On the side away from its output, a servo supports a U bracket's arm on a free-turning disc. Design that disc.

- The arm is 2 mm thick and 20 mm wide, with an 8 mm eye on the axis. It is held by four M2.5 × 5 mm screws on a 14 mm circle, driven from outside.
- An acetal bush is pressed into the disc from the case side. Its sleeve is 8.08 mm across and 1.2 mm long; its shoulder is 11 mm across and 0.9 mm high, with a 14.5 mm flange behind.
- The bush's retaining screw, with a 6 mm washer, is fitted through the disc from outside.
- The case lies 5.55 mm inside the arm's inner face.
- Load: 15 N steadily across the axis, with no driving torque.
- Indoors; 30,000 a year.

The load is small, so the screws' threads settle the thickness. At 2.5 mm the disc gives 5.5 turns of M2.5 thread. The 5 mm screws pass through the 2 mm arm and show 0.5 mm behind the disc, inside the 0.9 mm that the bush's shoulder leaves free.

6061-T6 aluminium holds these threads, where a plastic disc would need inserts. The disc is turned from bar, then drilled and tapped.

The bore is a plain 8 mm. It grips the 8.08 mm acetal sleeve, matches the arm's eye, and lets the retaining screw, its washer and the driver pass from outside. The outer diameter of 19.5 mm keeps the disc just inside the 20 mm arm and leaves 1.5 mm of metal outside each thread. The edges are chamfered by 0.2 mm.

The part in CadQuery (millimetres):

```python
"""Idler disc."""

import cadquery as cq

EYE_D = 8
SCREW_CIRCLE = 14
DISC_D, DISC_T, DISC_THREAD, DISC_EDGE = 19.5, 2.5, 2.5, 0.2

result = (
    cq.Workplane("XY")
    .circle(DISC_D / 2)
    .circle(EYE_D / 2)
    .extrude(DISC_T)
    .edges("%CIRCLE")
    .chamfer(DISC_EDGE)
    .faces(">Z")
    .workplane(origin=(0, 0, DISC_T))
    .polarArray(SCREW_CIRCLE / 2, 0, 360, 4)
    .hole(DISC_THREAD)
)
```
